Two flat metal flanges meet in the pipe that carries oil and fault gas from a transformer's tank to its gas relay. Design the seal between them.

Both flanges are 125 mm square with a 50 mm bore. Each has four 14 mm holes for M12 bolts on a 125 mm circle, on the diagonals. A steel ring, 62 mm outside, 50 mm inside and 4 mm thick, lies round the bore, and the flanges close on it.

The joint slopes by 2° from upright and is made up by hand outdoors, so the seal has to stay in place while the relay is offered up. Mineral oil up to 100 °C, cold starts at -25 °C, 0.6 bar. Yearly need: 200.

The ring sets the gap at 4 mm, so I take 5 mm NBR sheet for 20% of squeeze.

A small round seal inside the bolts would need less rubber, but it could slip while the relay is held up. I cover the whole 125 square instead, with R14 corners. Four 14 mm holes let the bolts carry it during assembly.

The bore is 63, which leaves 0.5 mm round the steel ring. The ring drops in easily and also keeps the rubber from creeping into the pipe, where it could hold back gas. The shortest way for a leak, from the bore to a bolt hole along the diagonal, is 62.5 - 31.5 - 7 = 24 mm.

The outline is cut from sheet by laser, which needs no tool.

CAD program (OpenSCAD, mm):

```openscad
// Gas pipe gasket.

$fn = 96;

CLEAR = [[4, 4.5], [5, 5.5], [6, 6.6], [8, 9], [10, 11], [12, 14], [16, 18], [20, 22]];
GASKET_T = 5;
RELAY_STOP = [62, 50];
STOP_PLAY = 1;
RELAY_PORT = [125, 50, 125, 12];

eps = 0.01;

// Round holes through a plate of thickness t.
module holes(points, d, t) {
    for (p = points)
        translate([p[0], p[1], -eps])
            cylinder(d = d, h = t + 2 * eps);
}

function polar(r, angle) = [r * cos(angle), r * sin(angle)];

// Points on a circle, astride the centre lines.
function bolt_circle(d, count) =
    [for (k = [0 : count - 1]) polar(d / 2, 360 * (k + 0.5) / count)];

module square_flange(side, bore, circle, thread, t) {
    difference() {
        linear_extrude(t)
            offset(r = 14)
                square(side - 2 * 14, center = true);
        holes([[0, 0]], bore, t);
        holes(bolt_circle(circle, 4), lookup(thread, CLEAR), t);
    }
}

square_flange(
    side = RELAY_PORT[0],
    bore = RELAY_STOP[0] + STOP_PLAY,
    circle = RELAY_PORT[2],
    thread = RELAY_PORT[3],
    t = GASKET_T
);
```
